Behind a transformer's upper beam, one rail must hold four upright 400 V bars in place and also carry eighteen 10 kV tap leads on its other side; 120 are needed a year. Along the rail from its middle, the bars are 100 mm wide, stand at 0, 625 mm to each side and 455 mm to one side, and lie flush in a notched wooden rail behind, while M12 fixing points on the beam lie 188, 385 and 700 mm to each side. The leads are 13.2 mm across their paper and rise at 100, 120 and 140 mm and at 235 to 335 mm in 20 mm steps, on both sides, closed in by a matching cleat; they need 30 mm to any bolt, and in a fault they carry 4.1 kA at the peak and push each other with up to 170 N a metre, all in hot oil.

The rail has two jobs, one on each face. The plain back lies across the bars and the notched rail, which are flush, so a straight face holds all four. The front has eighteen grooves for the leads.

Beech insulates, works in oil once dried, and is sawn from planed stock without tooling. The section is 40 × 30 mm, and the length of 1460 mm takes in the outermost bolts.

Each groove has a radius of 8 mm but is only 6.3 mm deep. With its partner in the cleat it leaves 12.6 mm for a 13.2 mm lead, so the paper is squeezed by 0.6 mm and the lead can't slide. Between grooves 4.4 mm of wood remains to part the leads in a fault, and 23.7 mm remains behind them.

Six 13.5 mm holes take the M12 bolts. The nearest lead passes a bolt with 34 mm between surfaces.

The part in build123d (millimetres):

```python
"""Clamp rail, drawn lying on its plain back: the grooved front faces up (+z), and x = 0 is the rail's middle."""

from build123d import *

CLEAR = {6: 6.6, 10: 11, 12: 13.5, 16: 18, 20: 22, 24: 25}  # holes for screws
BAR_W, BAR_T = 100, 12
LEAD_D = 13.2  # a tap lead: 50 mm2 of copper under about 2 of paper
LINE_D = 15.6  # a line or star lead: the winding's own two strands under crepe paper, drawn round
RAIL_L = 1460
RAIL_H = 40
CLAMP_T = 30
MIDDLE_BOLT_Y, HANGER_Y, RAIL_END_Y = (-188, 188), (-385, 385), (-700, 700)
TAB_Y = RAIL_END_Y + HANGER_Y + MIDDLE_BOLT_Y
BAR_NOTCH = BAR_W + 6
GROOVE_D, GROOVE_BITE = 16, 0.3  # a pair of grooves squeezes a lead's crepe paper by 0.6
GROOVE_DEPTH, STAR_GROOVE_DEPTH = (d / 2 - GROOVE_BITE for d in (LEAD_D, LINE_D))
LANE_PITCH, MIDDLE_LANE, OUTER_LANE = 20, 100, 235  # the tap leads rise side by side, 40 or more from the LV terminals and their links
LANES = ([-OUTER_LANE - k * LANE_PITCH for k in range(6)][::-1],
         sorted(s * (MIDDLE_LANE + k * LANE_PITCH) for s in (-1, 1) for k in range(3)),
         [OUTER_LANE + k * LANE_PITCH for k in range(6)])
CLAMP_RAIL = dict(length=RAIL_L, thickness=CLAMP_T, bolts=TAB_Y, leads=sum(LANES, []))
STANDING = (Align.CENTER, Align.MIN)


def rail(length, thickness, bolts, bars=(), leads=()):
    """A beech rail along x, notched on its upper face for bars or leads."""
    with BuildPart() as p:
        with BuildSketch(Plane.XZ):
            Rectangle(length, thickness, align=STANDING)
            for x in bars:
                with Locations((x, thickness)):
                    Rectangle(BAR_NOTCH, 2 * BAR_T, mode=Mode.SUBTRACT)
            for x in leads:
                with Locations((x, thickness + GROOVE_D / 2 - GROOVE_DEPTH)):
                    Circle(GROOVE_D / 2, mode=Mode.SUBTRACT)
        extrude(amount=RAIL_H / 2, both=True)
        with Locations(*[(x, 0) for x in bolts]):
            Hole(CLEAR[12] / 2)
    return p.part


result = rail(**CLAMP_RAIL)
```
